Holds the emergency stop and three brake release buttons of a mobile robot, facing its rear.

- Hangs from the underside of a 30 mm slotted beam, 828 mm above the floor, by M5 screws into nuts in its one slot.
- Stop box: 68 mm square, two M4 screws at opposite corners of a 40 x 54 mm rectangle, its middle 45 mm below the beam and 24 mm to one side of the slot.
- Release buttons: 34 x 18 mm each, two M3 screws 26 mm apart, and behind the middle a 5.8 mm sleeve that takes the lead through the plate. Two belong to the arm. The third frees the tracks and must not be mistaken for them.
- A sign stands upright 15 mm to the other side of the slot.
- Load: 100 N on the stop button.
- 20 a year; dry, handled by visitors.

A single fold gives a foot under the beam and an upright plate for the controls. I take 3 mm 5052, laser-cut, 78 mm wide; it starts 12 mm beside the slot, so it clears the sign by 3 mm.

A blow of 100 N, 45 mm below the beam, bends the plate with 4,500 / 117 mm³ = 38 MPa. The foot has it harder: only 27 mm of its width lies under the beam, and the rear screw's hole takes 5.5 mm of that. If this strip bears the whole blow, it sees 4,500 / 32 mm³ = 140 MPa. 5052-H32 yields at about 190 MPa, so the foot holds, but not by a wide margin. Two M5 screws in the foot, 20 mm apart along the slot, also stop the bracket from twisting, as the stop box sits off to one side.

The plate hangs 178 mm down. The arm's two buttons sit one above the other below the stop box; the tracks' button is lower and 41 mm to the side. The sheet is thick enough to tap M3 for the buttons. The stop box gets M4 clinch nuts, so it can be changed often. Black powder coat stands handling.

The part in build123d (millimetres):

```python
"""Stop bracket. Carries the emergency stop and three brake release buttons, behind the sign.
x counts from the slot's middle, away from the sign; y from the middle of the beam's length, to the rear; z up from the floor."""

import math
from build123d import *

CLEAR = {2.5: 2.9, 3: 3.4, 4: 4.5, 5: 5.5, 6: 6.6, 8: 9}  # ISO 273 medium
CLINCH = {3: (4.2, 6.3, 1.5), 4: (5.4, 7.9, 2)}  # self-clinching nuts: hole, body, height
BRACKET_T = 3
BEAM_Z = 843
STOP_X, STOP_Y, STOP_LOW, STOP_FEET, STOP_AT = (-12, 66), 150, 650, [(0, 115), (0, 135)], (24, 783)  # a bracket under the beam's rear end, facing back
STOP_SCREWS = [(-20, -27), (20, 27)]
RELEASES = {"waist": (46, 686), "shoulder": (46, 708), "tracks": (5, 661)}
SWITCH_SCREWS = 26
LEAD_HOLE = 6
CUT = Mode.SUBTRACT
X, Y, Z = Vector(1, 0, 0), Vector(0, 1, 0), Vector(0, 0, 1)
CENTRE = [(0, 0)]


def polar(r, angle):
    return r * math.cos(math.radians(angle)), r * math.sin(math.radians(angle))


def circle_of(pcd, count, start=0, at=(0, 0)):
    return shifted([polar(pcd / 2, start + 360 * k / count) for k in range(count)], at)


def pair_of(pitch, at=(0, 0), turn=0):
    return circle_of(pitch, 2, turn, at)


def shifted(spots, by):
    return [(x + by[0], y + by[1]) for x, y in spots]


def above(z, spots=CENTRE):
    return [Pos(x, y, z) for x, y in spots]


def drill(d, depth, places):
    with Locations(*places):
        Cylinder(d / 2, depth, align=(Align.CENTER, Align.CENTER, Align.MAX), mode=CUT)


def prism(sketch, z0, z1, plane=Plane.XY, mode=Mode.ADD):
    extrude(plane.offset(z0) * sketch, amount=z1 - z0, dir=plane.z_dir, mode=mode)


def folded(points, t, r):
    """Section of a bent sheet that lies t thick to the left of a line of points, with inside radius r."""
    points = [Vector(p) for p in points]
    ways = [(b - a).normalized() for a, b in zip(points, points[1:])]
    sides = []
    for gap in (0, t):
        at, edges = points[0] + Z.cross(ways[0]) * gap, []
        for corner, a, b in zip(points[1:], ways, ways[1:]):
            turn = math.atan2(a.cross(b).Z, a.dot(b))
            radius = r + t if turn > 0 else -r
            centre = corner - a * abs(radius * math.tan(turn / 2)) + Z.cross(a) * radius
            arc = [centre - Z.cross(w) * (radius - gap) for w in (a, (a + b).normalized(), b)]
            edges += [Edge.make_line(at, arc[0]), Edge.make_three_point_arc(*arc)]
            at = arc[2]
        sides += edges + [Edge.make_line(at, points[-1] + Z.cross(ways[-1]) * gap)]
    return Face(Wire(sides + [Edge.make_line(p, p + Z.cross(w) * t) for p, w in ((points[0], ways[0]), (points[-1], ways[-1]))]))


def on_stop_bracket(spots):
    return [Plane(origin=(x, STOP_Y, z), x_dir=-X, z_dir=Y).location for x, z in spots]


top, (station,) = BEAM_Z - 15, on_stop_bracket([STOP_AT])
with BuildPart() as p:
    prism(folded([(STOP_Y, STOP_LOW), (STOP_Y, top), (STOP_FEET[0][1] - 10, top)], BRACKET_T, BRACKET_T), *STOP_X, Plane.YZ)
    drill(CLEAR[5], BRACKET_T, above(top, STOP_FEET))
    drill(CLINCH[4][0], BRACKET_T, [station * spot for spot in above(0, STOP_SCREWS)])
    drill(LEAD_HOLE, BRACKET_T, on_stop_bracket(RELEASES.values()))
    drill(3, BRACKET_T, on_stop_bracket([spot for at in RELEASES.values() for spot in pair_of(SWITCH_SCREWS, at)]))

result = p.part
```
